- Job: keep a turbine's radiant heat off the can of a wastegate actuator, above all off its crimped edge, where rubber is clamped.
- Datum: the can's axis and the flat bracket face under the shield. Heights are upward.
- The shield is clamped on that face by a ring of 42 mm diameter and two M6 studs, 26 mm apart across the axis.
- A 6 mm rod passes down the axis and leans up to 3 degrees.
- The can is 43 mm across from 3.8 to 23 mm height, then 52.6 mm. Its crimped edge is 61 mm across, from 50 to 55 mm height.
- The turbine housing lies 108 mm or more below the datum, within 80 mm of the axis.
- Room: 85 mm diameter.
- Spray and rain reach it. 50,000 a year.

The heat comes from below, so the shield needn't enclose the crimp. It only has to hide the housing from it. I use an open cup with a rim of 74.5 mm, 35.9 mm high. A line from the crimp past that rim reaches 94 mm from the axis at the housing's level, more than the 80 mm needed. A cup only as wide as the crimp would hide about 30 mm.

The wall flares from a 55 mm floor to 72 mm. This keeps at least 6 mm of air round the can and lets the punch leave easily. A small lip turned outward stiffens the edge.

It carries no load beyond the clamping, so 0.8 mm DC01 does, drawn in two stages, pierced and trimmed, then zinc plated, with black heat-resistant paint inside. Two 4 mm holes in the floor, just outside the clamping ring, let water out.

The part in OpenSCAD (millimetres):

```openscad
// Heat shield.

$fn = 96;

SHEET = 1;  // lower shell and piston
ROD_HOLE = 10;  // lets the rod rock and the spring side breathe
DOME_H = 3.3;
SPRING_FITTED = 44;
SEAT_T = 1.5;
PAD = 3.9;
FLOOR_R = 3;
PLATE_T = 1;
RING_D = 42;
RING_T = 3;
STUD_SPAN = 26;
STUD_HOLE = 6.6;
SHIELD_RIM = 74.5;
SHIELD_D = 72;
SHIELD_DROP = 17;  // the rim lies this far under the cap's flange
SHIELD_T = 0.8;
SHIELD_CONE = 29;
SHIELD_FLOOR = 55;
BLEND = 6;
DRAIN_D = 4;  // two holes in its floor, clear of the base ring, let water out
SPRING_Z = SHEET + PLATE_T;
SEAT_Z = SPRING_Z + SPRING_FITTED;
GRIP = SEAT_T + SHEET;  // seat and piston, riveted together
PISTON_Z = SEAT_Z + GRIP;
CAP_Z = PISTON_Z + PAD - DOME_H;
SHIELD_Z = -RING_T - SHIELD_T;
SHIELD_H = CAP_Z - SHIELD_DROP - SHIELD_Z;
STUDS = [for (side = [-1, 1]) [side * STUD_SPAN / 2, 0]];
DRAINS = [for (side = [-1, 1]) [0, side * (RING_D + DRAIN_D) / 2]];
// each point: radius, height, corner radius
SHIELD_PATH = [
    [0, 0, 0],
    [SHIELD_FLOOR / 2, 0, FLOOR_R],
    [SHIELD_D / 2, SHIELD_CONE, BLEND],
    [SHIELD_D / 2, SHIELD_H - SHIELD_T, SHIELD_T],
    [SHIELD_RIM / 2, SHIELD_H - SHIELD_T, 0]
];
eps = 0.1;

// Unit vector to the left of a heading.
function left(angle) = [-sin(angle), cos(angle)];

// The path that runs at this distance on the left of another, with its corners as arcs.
function beside(path, distance) =
    let (ways = [for (i = [1 : len(path) - 1])
        atan2(path[i][1] - path[i - 1][1], path[i][0] - path[i - 1][0])])
    [for (i = [0 : len(path) - 1])
        let (
            before = ways[max(i - 1, 0)],
            after = ways[min(i, len(ways) - 1)],
            half = (after - before) / 2,
            corner = sign(half) * path[i][2],
            centre = [path[i][0], path[i][1]] + corner / cos(half) * left(before + half),
            steps = ceil(abs(after - before) * $fn / 360)
        )
        for (k = [0 : steps])
            centre + (distance - corner) * left(before + (after - before) * k / max(steps, 1))];

// Section of an even wall on the left of a path with round corners.
module wall(path, thickness) {
    near = beside(path, 0);
    far = beside(path, thickness);
    polygon(concat(near, [for (i = [len(far) - 1 : -1 : 0]) far[i]]));
}

module floor_hole(d) {
    translate([0, 0, -eps])
        cylinder(d = d, h = SHIELD_T + 2 * eps);
}

module shield() {
    difference() {
        rotate_extrude($fn = 192)
            wall(SHIELD_PATH, SHIELD_T);
        floor_hole(ROD_HOLE);
        for (p = STUDS)
            translate(p) floor_hole(STUD_HOLE);
        for (p = DRAINS)
            translate(p) floor_hole(DRAIN_D);
    }
}

shield();
```
